The middle shaft of a two-stage gearbox, two per vehicle and 500 a year. Distances run along the shaft from the hull wall, in mm.

Two 608 ball bearings (8 x 22 x 7) hold it, at 5 to 12 and at 59 to 66. A moulded wheel, 8 wide and centred at 51.5, drives it through a hexagonal bore of 12 across the flats, and has to be exchangeable from the 66 end.

The shaft drives an acetal gear of module 1.5 with 32 teeth, 20 degrees and no profile shift, 20 wide and centred at 24. That step must reduce by 8 to 3. The chamber round the driving teeth is 25 in diameter. Between 37 and 46.5 the shaft passes a wall with a hole of 17.

It turns in grease at 1,300 rpm, or 2,160 with a faster wheel, with up to 4.25 N m when a track is blocked.

Eight to three against 32 teeth leaves 12, and a pinion that small has a root diameter of only 15 mm. There is little room for a bore and a key, so the teeth are cut straight into the shaft.

With 12 teeth a standard profile would be undercut. A shift of 0.3 modules avoids that, as (17 - 12) / 17 = 0.29, and sets the centres at 33.45 mm. The tips then measure 21.9 mm, with 1.5 mm free in the chamber.

C45 turns and hobs well. Blocked, the teeth carry 4.25 / 0.009 = 472 N, about 50 MPa at their roots. Blackening and grease keep rust off.

The shaft is turned from both ends. The collar beside the teeth is 15 mm, just under their roots, so the hob runs out freely, and it passes the 17 mm hole. The teeth are 21 mm long, half a millimetre over the gear at each end. The wheel slides onto a milled hexagon against the collar, and a clip in a 9 mm groove keeps it there.

The model, in CadQuery:

```python
"""Layshaft."""

import math
import cadquery as cq

EDGE_BREAK = 0.4
B608 = (8, 22, 7)
SECOND = (1.5, 12, 32)
SHIFT, BACKLASH = 0.3, 0.2  # only this pinion is shifted, not the gear that it drives
BEARING_PLATE_T = 12
CASE_T = 47
FIRST_GEAR_W, FIRST_GEAR_AT = 8, 51.5
GEAR_HEX = (12, 13.7)
HEX_PLAY = 0.05
SHOULDER_D, COLLAR_D, END_PLAY = 11.5, 15, 0.2
MOTOR_PLATE_AT = BEARING_PLATE_T + CASE_T
LAY_ENDS, LAY_TEETH = (BEARING_PLATE_T - B608[2], MOTOR_PLATE_AT + B608[2]), (13.5, 34.5)
FIRST_SEAT = (FIRST_GEAR_AT - FIRST_GEAR_W / 2, FIRST_GEAR_AT + FIRST_GEAR_W / 2)
GEAR_CLIP = (9, 18.5, 1.1)


def tan(degrees):
    return math.tan(math.radians(degrees))


def turned(*profile):
    """A (radius, z) outline revolved about z."""
    return cq.Workplane("XZ").polyline(profile).close().revolve(360, (0, 0, 0), (0, 1, 0))


def gear_outline(plane, module, teeth, shift):
    """Involute teeth of 20 degrees, the first on +x."""
    pitch_r = module * teeth / 2
    base_r, root_r, tip_r = pitch_r * math.cos(math.radians(20)), pitch_r + module * (shift - 1.25), pitch_r + module * (shift + 1)
    flank_r = 0.55 * base_r + 0.45 * tip_r

    def polar(radius, angle):
        return (radius * math.cos(angle), radius * math.sin(angle))

    def point(radius, tooth, side):
        pressure = math.acos(min(1, base_r / radius))
        half = (math.pi / 2 + 2 * shift * tan(20) - BACKLASH / module / 2) / teeth + tan(20) - math.radians(20) - math.tan(pressure) + pressure
        return polar(radius, tooth * math.tau / teeth + side * half)

    outline = plane.moveTo(*point(root_r, 0, -1))
    for k in range(teeth):
        outline = (
            outline.lineTo(*point(base_r, k, -1))
            .threePointArc(point(flank_r, k, -1), point(tip_r, k, -1))
            .threePointArc(polar(tip_r, k * math.tau / teeth), point(tip_r, k, 1))
            .threePointArc(point(flank_r, k, 1), point(base_r, k, 1))
            .lineTo(*point(root_r, k, 1))
            .threePointArc(polar(root_r, (k + 0.5) * math.tau / teeth), point(root_r, k + 1, -1))
        )
    return outline.close()


def clip_groove(start):
    (groove, outside, thickness), end = GEAR_CLIP, start + GEAR_CLIP[2] + 0.05
    return turned((groove / 2, start), (outside / 2, start), (outside / 2, end), (groove / 2, end))


def hex_seat(flats, start, end):
    return (
        cq.Workplane("XY", origin=(0, 0, start))
        .circle(flats)
        .polygon(6, (flats - HEX_PLAY) / math.cos(math.radians(30)))
        .extrude(end - start)
    )


def gear_end(seat, bearing_at):
    """The end away from the hull wall: collar, the wheel's seat, the shoulder that takes the clip's groove, and the journal."""
    corners, shoulder, journal, end = GEAR_HEX[1] / 2, SHOULDER_D / 2, B608[0] / 2, bearing_at + B608[2]
    return [(COLLAR_D / 2, seat[0]), (corners, seat[0]), (corners, seat[1]), (shoulder, seat[1]), (shoulder, bearing_at - END_PLAY),
            (journal, bearing_at - END_PLAY), (journal, end - EDGE_BREAK), (journal - EDGE_BREAK, end)]


def layshaft_profile():
    start, journal, shoulder = LAY_ENDS[0], B608[0] / 2, SHOULDER_D / 2
    return [(journal - EDGE_BREAK, start), (journal, start + EDGE_BREAK), (journal, BEARING_PLATE_T), (shoulder, BEARING_PLATE_T), (shoulder, LAY_TEETH[0]),
            (COLLAR_D / 2, LAY_TEETH[1]), *gear_end(FIRST_SEAT, MOTOR_PLATE_AT)]


pinion = gear_outline(cq.Workplane("XY", origin=(0, 0, LAY_TEETH[0])), *SECOND[:2], SHIFT).extrude(LAY_TEETH[1] - LAY_TEETH[0])

result = (
    turned((0, LAY_ENDS[0]), *layshaft_profile(), (0, LAY_ENDS[1]))
    .union(pinion)
    .cut(hex_seat(GEAR_HEX[0], *FIRST_SEAT))
    .cut(clip_groove(FIRST_SEAT[1]))
)
```
